A metal-cased module slides into a metal bay, and the gap above it has to be bridged electrically all along the front. Please design the piece that does it.

The bay's ceiling is flat, bare zinc, 113 wide. The module's top, also zinc-plated, passes 2.0 below it and is 102.6 wide. The module enters from the front, travels about 50, and comes out the same way, so nothing may snag in either direction. We want a contact at least every 10 mm. The total press on the module should stay under 10 N, because people pull it out by hand. Fix it to the ceiling without holes, within the first 25 mm from the front. Indoor air, up to 70 °C inside the case. We build 3,000 units a year, with one in each.

Twelve separate fingers at 8 mm pitch give the contact spacing, and they follow a module that sits slightly askew. The material is phosphor bronze, 0.15 thick, for its spring; it is blanked, formed on a multi-slide and tinned.

A flat land 5 deep and 94 wide sticks to the ceiling with conductive tape. Each finger is 6 wide. It slopes down toward the back to a rounded hump that would hang 2.4 below the ceiling, so the module lifts it by 0.4. The tape holds the fingers' flat roots just off the ceiling, so each finger bends from the edge of the land, 10 mm before the hump. Over that free length the lift gives 3 × 110,000 × 0.0017 × 0.4 / 10³ = 0.22 N, or about 2.7 N for all twelve. The bending stress is about 100 MPa, low for this alloy. Tape 0.1 thick would lower the strip by as much and raise these by a quarter, to 0.28 N and 3.3 N.

Behind the hump the tip turns up again to 1 below the ceiling. The module therefore meets a slope on its way in and no free edge on its way out.

The model, in CadQuery:

```python
"""Finger strip. It closes the seam over the module and earths its shell: each finger is drawn 0.4 into it, and presses with about 0.2 N.
z = 0 is the bay's ceiling, and y = 0 the front edge of the land, 3.4 behind the front; y runs to the back."""

import math
import cadquery as cq

STRIP_GAP, FINGER_T, FINGER_PITCH, FINGERS = 2, 0.15, 8, 12  # the contact strip over the module


def folded(span, *middle, t, r):
    """Sheet along x, bent to a middle line in y and z."""
    normals = []
    for (y0, z0), (y1, z1) in zip(middle, middle[1:]):
        length = math.hypot(y1 - y0, z1 - z0)
        normals.append((-(z1 - z0) / length, (y1 - y0) / length))

    def side(d):
        """The middle line moved sideways by d, with sharp corners."""
        points = []
        for (y, z), (ay, az), (by, bz) in zip(middle, normals[:1] + normals, normals + normals[-1:]):
            k = d / (1 + ay * by + az * bz)
            points.append((y + k * (ay + by), z + k * (az + bz)))
        return points

    left, right = side(t / 2), side(-t / 2)
    sheet = (
        cq.Workplane("YZ", origin=(span[0], 0, 0))
        .polyline(left + right[::-1])
        .close()
        .extrude(span[1] - span[0])
    )
    x = (span[0] + span[1]) / 2
    for i in range(1, len(middle) - 1):
        (ay, az), (by, bz) = normals[i - 1], normals[i]
        inner, outer = (left, right) if ay * bz - az * by > 0 else (right, left)
        for corner, radius in ((inner[i], r), (outer[i], r + t)):
            sheet = sheet.edges("|X").edges(cq.selectors.NearestToPointSelector((x, *corner))).fillet(radius)
    return sheet


end, z = FINGERS * FINGER_PITCH / 2 - 1, -FINGER_T / 2
finger = folded(
    (1 - FINGER_PITCH / 2, FINGER_PITCH / 2 - 1),
    (4, z), (7, z), (15, -STRIP_GAP - 0.4), (17.5, -STRIP_GAP / 2),
    t=FINGER_T, r=1,
).val()
fingers = cq.Workplane("XY").rarray(FINGER_PITCH, 1, FINGERS, 1).eachpoint(lambda loc: finger.moved(loc))

strip = (
    cq.Workplane("XY", origin=(0, 0, -FINGER_T))
    .box(2 * end, 5, FINGER_T, centered=(True, False, False))
    .union(fingers)
)

result = strip
```
